Flat parts, 0.76 to 7 mm thick and up to 180 mm long, ride on a belt up to 20 mm out of line. Two of these per machine, 200 a year, steer them from the belt's front side. Each lies on an aluminium rail 20 mm wide whose top is 0.3 mm above the belt. Its working edge must be settable by hand anywhere from 20 to 130 mm inward of the rail's centreline and stay parallel to the belt. Two star knobs 62 mm apart on that centreline clamp it. Each has a foot 16 mm across and an M5 stud 10 mm long, which screws into a nut lying 0.6 to 5.3 mm below the rail's top, in a slot 6.1 mm deep. Parts push against it with a few newtons.

To steer a 0.76 mm card, the guide has to lie flat on the rail with nothing underneath, so I make it a plain plate. The knobs' studs settle its thickness: through 4.76 mm they reach 5.2 mm down, which fills the nut. Through a 3 mm plate they would touch the slot's floor before they clamp.

Two parallel slots, 5.5 mm wide and 120 mm long, let the working edge travel from 17 to 132 mm. The slots alone don't keep it parallel: while the knobs are loose, their nuts slide along the rail's slot, so the plate turns freely. If they draw apart by only 1 mm, it can stand 10 degrees askew, since 62 / cos 10° = 63. So whoever sets it measures with a rule from the rail's outer side to the plate's straight rear edge, makes both ends equal, and then tightens both knobs. At 0.5 N m, with friction of 0.15 in the thread and under the wide foot, each clamps with 500 / (0.13 + 0.39 + 0.87) = 360 N, and the same friction under the plate holds 54 N; a part that pushes with 5 N at the plate's far end loads the nearer knob with 5 x 173 / 62 = 14 N, so the edge stays as set. At least 14 mm of metal remains between slot and working edge.

The edge leads in by 24 mm over 97 mm, about 14 degrees, and then runs straight for 150 mm. The last 46 mm is a tail only 34 mm wide, which lengthens the edge without a full-width plate. It is laser-cut from 6061, tumbled so that its edges don't scratch parts, and anodised black.

The model, in CadQuery:

```python
"""Front guide."""

import cadquery as cq

PLATE = 4.76
CLEARANCE = {3: 3.4, 4: 4.5, 5: 5.5, 6: 6.6, 8: 9}
GUIDE_L = 201
GUIDE_TAIL = 46
GUIDE_TAIL_W = 34
GUIDE_LEAD = (97, 24)
GUIDE_KNOBS = (111, 173)
FRONT_GUIDE_W = 132
GUIDE_EDGE = 13
GUIDE_LAND = 17
KNOB_STUD = 5


def outline(points):
    """A sketch through corners (u, v, radius)."""
    corners = [(u, v) for u, v, _ in points]
    sketch = cq.Sketch().polygon([*corners, corners[0]])
    for u, v, radius in points:
        sketch = sketch.reset().vertices(cq.selectors.NearestToPointSelector((u, v, 0))).fillet(radius)
    return sketch.reset()


def guide_plate(width):
    edge = [(0, -GUIDE_EDGE, 3), (GUIDE_L, -GUIDE_EDGE, 3), (GUIDE_L, width - GUIDE_TAIL_W, 10), (GUIDE_L + GUIDE_TAIL, width - GUIDE_TAIL_W, 3),
            (GUIDE_L + GUIDE_TAIL, width, 3), (GUIDE_LEAD[0], width, 30), (0, width - GUIDE_LEAD[1], 3)]
    travel = width - GUIDE_LAND
    slots = (
        cq.Workplane("XY")
        .pushPoints([(x, travel / 2) for x in GUIDE_KNOBS])
        .slot2D(travel + KNOB_STUD + 0.2, CLEARANCE[KNOB_STUD], 90)
        .extrude(PLATE)
    )
    return cq.Workplane("XY").placeSketch(outline(edge)).extrude(PLATE).cut(slots)


result = guide_plate(FRONT_GUIDE_W)
```
